A robot vacuum's nose rests on one small roller in a swivelling fork. The roller turns on a fixed steel pin, 2.5 mm in diameter, whose centre is 9.5 mm above the floor and 9 mm from the swivel axis. The fork's cheeks are 17 mm apart, and the well round it leaves 10 mm from the pin's centre outward. It carries about 6 N at 0.3 m/s, and 30 N when the robot is put down nose first. It has to swivel easily, leave no marks on wood, and go on turning with dust and water about. The yearly need is 60,000.

The pin's height gives the diameter, 19 mm, and the cheeks the width, 16 mm with 0.5 mm free at each side. A wide roller spreads the load on soft floors, but a plain cylinder would scrub along its whole width as it swivels. So the face is crowned by 2 mm toward each end and touches hard floors near its middle. Acetal runs dry on steel: 30 N over 2.5 by 16 mm is 0.75 MPa. The bore has 0.2 mm of play, so fine dust doesn't jam it. Solid, the piece would sink and come out of round, so a ring is cored out from each side up to a 2 mm web. The mould parts at the crown, and the crown's own curve serves as draft.

The part in CadQuery (millimetres):

```python
"""Caster roller. The origin is at its middle, on the pin's axis, which is drawn upright, along z."""

import math
import cadquery as cq

SIDES = (-1, 1)
LEAD_IN = 0.3  # chamfer at the mouth of a bore
CASTER_ROLLER_D = 19
CASTER_ROLLER_W = 16
CASTER_PIN = 2.5


def pocket(outside, inside, z0, z1, angle):
    """A ring-shaped pocket from z0, where it has its size, to z1; it narrows by the draft angle."""
    inset = abs(z1 - z0) * math.tan(math.radians(angle))
    return (
        cq.Workplane("XZ")
        .polyline([
            (inside / 2, z0),
            (outside / 2, z0),
            (outside / 2 - inset, z1),
            (inside / 2 + inset, z1),
        ])
        .close()
        .revolve(360, (0, 0, 0), (0, 1, 0))
    )


def make_caster_roller():
    r, h, hole = CASTER_ROLLER_D / 2, CASTER_ROLLER_W / 2, CASTER_PIN / 2 + 0.1
    roller = (
        cq.Workplane("XZ")
        .moveTo(r - 2, -h)
        .threePointArc((r, 0), (r - 2, h))
        .lineTo(hole + LEAD_IN, h)
        .lineTo(hole, h - LEAD_IN)
        .lineTo(hole, LEAD_IN - h)
        .lineTo(hole + LEAD_IN, -h)
        .close()
        .revolve(360, (0, 0, 0), (0, 1, 0))
    )
    for way in SIDES:
        roller = roller.cut(pocket(2 * r - 7, CASTER_PIN + 3.2, way * h, way * 1, 1.5))
    return roller


result = make_caster_roller()
```
